A mobile robot's chassis box needs its front wall. The two sprung castor legs bolt to it, and the batteries pass through it. Twenty a year, used indoors.

Measure x from the centre line and z from the ground.
- The floor's top is at z = 50, the box's top at 250, and the side walls are 286 apart outside.
- The side walls' front flanges have M5 nuts at x = ±128, z = 64 and 236.
- Each leg's mounting plate is centred at x = ±116. Its M5 screws are at x = ±128 and ±104, at those same heights.
- Each leg can push up with 150 N, 115 mm in front of the wall.
- The two batteries together are 130.2 wide and reach z = 145; their leads reach 160. They slide out forwards along the floor.
- A battery cover closes over them, 142 wide and up to z = 190. It is held by M5 screws at x = ±82, z = 70 and 170, and comes off whenever the batteries are changed.

Batteries that slide along the floor can't climb a sill, so the opening runs out through the bottom edge. It is 136 mm wide, 3 mm clear of the batteries on each side, and rises to z = 174 to pass the leads. The cover overlaps it by 16 mm at the top.

What is left is an arch with two 73 mm wide legs, just where the castor legs bolt on. A 150 N push at 115 mm is 17 N m. Over the 172 mm between screw heights it pulls one pair of screws with 100 N, or 50 N each. Half the leg screws go through 5.5 mm holes into the side walls' nuts, so the load doesn't depend on this sheet alone.

The other leg screws and the cover's four need threads that sheet can't hold. Eight 6.4 mm holes take M5 clinch nuts, which also stand repeated use. The panel is flat 2.28 mm 5052, laser-cut and powder-coated, and starts 0.5 mm above the floor.

CAD program (CadQuery, mm):

```python
"""Front panel, drawn lying flat: y is the height above the ground, and z runs forward from the face that bears on the side walls' flanges."""

import cadquery as cq

SIDES = (1, -1)
PANEL_T = 2.28
CLEAR = {3: 3.4, 4: 4.5, 5: 5.5, 10: 10.5}
CLINCH_HOLE = {3: 4.2, 5: 6.4}
BOX_BOTTOM = 50
BOX_TOP = 250
SCREW_X = 128
ROW_Z = (64, 150, 236)  # screws of the rear panel
LEG_ROW_Z = ROW_Z[::2]  # screws of the leg plates and the front panel
WALL_X = 141  # half width of floor, front and rear panel
NOSE_SCREWS = [(s * 82, z) for s in SIDES for z in (70, 170)]
HATCH_X, HATCH_TOP = 68, 174  # battery opening in the front panel
ROD_X = 116
LEG_SCREW_X = (SCREW_X, 2 * ROD_X - SCREW_X)
FRONT_NUTS = [(s * LEG_SCREW_X[1], z) for s in SIDES for z in LEG_ROW_Z] + NOSE_SCREWS

hatch = (
    cq.Workplane("XY")
    .rect(2 * HATCH_X, 2 * HATCH_TOP)
    .extrude(PANEL_T)
    .edges("|Z")
    .fillet(6)
)

panel = (
    cq.Workplane("XY")
    .box(2 * WALL_X, BOX_TOP - BOX_BOTTOM - 0.5, PANEL_T, centered=(True, False, False))
    .translate((0, BOX_BOTTOM + 0.5, 0))
    .edges("|Z")
    .fillet(3)
    .cut(hatch)
    .pushPoints([(s * SCREW_X, z) for s in SIDES for z in LEG_ROW_Z])
    .circle(CLEAR[5] / 2)
    .cutBlind(PANEL_T)
    .pushPoints(FRONT_NUTS)
    .circle(CLINCH_HOLE[5] / 2)
    .cutBlind(PANEL_T)
)

result = panel
```
